A filament spool's hub turns on two 6001 ball bearings, and something must keep their inner rings apart when they are clamped.

Inside, the hub has a shoulder for each outer ring. The two shoulders are 73 mm apart, and the hub's bore between them is 24 mm. The hub is acetal, and the outer rings are pressed into it. The inner rings have a 12 mm bore and are 17.1 mm across. They slide on a fixed axle of 11.98 mm. An M6 screw in the axle's end presses the stack of ring, spacer and ring against a shoulder; take 9 kN as the most such a screw will pull.

The hub turns slowly around the spacer, which stands still. The bearings must run freely after the screw is fully tightened. The bay is dry, at 40 to 50 °C. There are two hubs in a machine and 60 machines a year, so we need 120.

The length decides how the bearings run. At 73.4 mm it is 0.4 mm more than the distance between the hub's shoulders. A spacer shorter than that distance would let the screw draw the inner rings together and load the balls sideways.

One of just 73 mm becomes that shorter spacer in use. At 9 kN the screw squeezes it by 132 / 69,000 x 73 = 0.14 mm, and from 20 to 50 °C the acetal hub outgrows it by (110 - 23) x 10⁻⁶ x 30 x 73 = 0.19 mm. That makes 0.33 mm, and the two bearings have only about 0.1 mm of play to take it up. The extra 0.4 mm covers the 0.33 mm and leaves 0.07 mm. For this, the second bearing is pressed in with a flat plate over both its rings, only until the inner one meets the spacer, and not down to the hub's shoulder. Its outer ring then has 0.4 mm in which to slide toward that shoulder as the screw pulls and the hub grows.

It is a plain tube, turned from 6061-T6 so that both ends come out square to the bore, then tumbled to take off burrs.

The outside is 16 mm. That keeps it on the 17.1 mm inner rings, clear of the parts that turn, with 4 mm of air to the hub's bore. The 13 mm bore leaves 0.5 mm all round on the axle, so only the ends need to be accurate and it slips on easily.

The ring section is π/4 x (16² - 13²) = 68 mm². At 9 kN that is 132 MPa, about half of what this aluminium bears before it yields. A plastic tube with the same wall would be crushed.

The model, in FreeCAD:

```python
"""Hub spacer."""

import FreeCAD as App
import Part
from FreeCAD import Vector

SPOOL_W = 100
HUB_SEATS = (15, SPOOL_W - 4)
SPACER_EXTRA = 0.4  # the screw squeezes the spacer by 0.14, and the warm hub outgrows it by 0.19


def make_sleeve(outer, bore, length):
    sleeve = Part.makeCylinder(outer / 2, length)
    return sleeve.cut(Part.makeCylinder(bore / 2, length))


result = make_sleeve(16, 13, HUB_SEATS[1] - HUB_SEATS[0] - 8 + SPACER_EXTRA)
Part.show(result)
```
